- Upright plate in the nose of a racing quadcopter. It holds the camera and ties two side plates together. Datum: plate centre, mm.
- Side plates: 1.5 thick, inner faces 40 apart. Each has two upright slots, 8.3 × 1.65, centred 8.5 above and below the datum. The sides reach from 22 below to 29 above it.
- Camera: a 32 square board that lies against the plate and looks forward through it. Its lead leaves at the lower edge.
- Load: a 50 N sideways knock on the tip of one side plate, 31 ahead of this plate.
- Rain and wet grass.
- Yearly need: 2,000.

The camera wants a frame and the side plates want a stiff tie, so this is a 39 × 40 mm plate with a window, routed from 1.5 mm FR4.

The window is 25.5 mm square. The 32 mm board laps it by 3.25 mm all round, save at the lead's notch, where only 0.25 mm is left, and the uprights beside it stay 7.25 mm wide. A notch 14 mm wide and 3 mm deep in the lower edge lets the lead out and leaves a 3.75 mm bar below. The plate has no screw holes, so ties or tape hold the board.

Two 7 mm tabs a side, 17 mm apart, resist the twist when one side plate is knocked. Reliefs at their roots let the shoulders seat, which sets the 40 mm spacing.

The sideways knock is the hard case. I estimate 375 MPa at a tab root, against about 400 MPa for the sheet, and the glue may crack above 30 N. The tabs then still sit in their slots. Both figures need a test.

The part in build123d (millimetres):

```python
"""Camera plate, drawn flat: +x is up and +z forward in the quadcopter. The plate's centre is at x = y = 0, z = T / 2."""

import math
from build123d import *

T = 1.5  # stock laminate, the core of a 1.6 board; each batch is measured and entered here, and the side plates' slots are cut 0.15 wider
RELIEF_R = 0.6  # beside each tab, so that its shoulder seats
LEAD_IN = 0.4  # all round each tab's tip
FINE_R = 0.6
CAGE_GAP = 40
CAMERA_H = 39
CAMERA_TAB = 7
CAMERA_TAB_XS = (-8.5, 8.5)
CAMERA_WINDOW, CAMERA_NOTCH = 25.5, (3, 14)  # takes a 32 mm board camera


def tab(length, height=T):
    """A tab on a shoulder along x, pointing to +y."""
    with BuildSketch() as tongue:
        Rectangle(length, height, align=(Align.CENTER, Align.MIN))
    return tongue.sketch


def tips(plate, *levels):
    """The rims of the tabs that end at these values of y."""
    ends = [face for face in plate.faces().filter_by(Axis.Y) if any(math.isclose(face.center().Y, y) for y in levels)]
    return [edge for face in ends for edge in face.edges()]


def reliefs(length, dip=RELIEF_R):
    """The cutter's two dips into the shoulder, through the corners of a tab."""
    rise = RELIEF_R - dip
    with BuildSketch() as dips:
        with Locations((0, rise)), GridLocations(length + 2 * math.sqrt(RELIEF_R**2 - rise**2), 0, 2, 1):
            Circle(RELIEF_R)
    return dips.sketch


def both_edges(x, width):
    """Two places across a plate of this width, each facing out of its edge."""
    return [Location((x, width / 2), 0), Location((x, -width / 2), 180)]


def tabbed(length, width, tabs):
    """A plate between two others, with tabs (x, length) on both edges."""
    with BuildPart() as plate:
        with BuildSketch():
            Rectangle(length, width)
            for x, tab_length in tabs:
                with Locations(*both_edges(x, width)):
                    add(tab(tab_length))
                    add(reliefs(tab_length), mode=Mode.SUBTRACT)
        extrude(amount=T)
        chamfer(tips(plate, -width / 2 - T, width / 2 + T), LEAD_IN)
    return plate.part


with BuildPart() as camera_plate:
    add(tabbed(CAMERA_H, CAGE_GAP, [(x, CAMERA_TAB) for x in CAMERA_TAB_XS]))
    with BuildSketch() as window:
        Rectangle(CAMERA_WINDOW, CAMERA_WINDOW)
        with Locations((-CAMERA_WINDOW / 2, 0)):  # the camera's lead leaves here
            Rectangle(*CAMERA_NOTCH, align=(Align.MAX, Align.CENTER))
        fillet(window.vertices(), FINE_R)
    extrude(amount=T, mode=Mode.SUBTRACT)

result = camera_plate.part
```
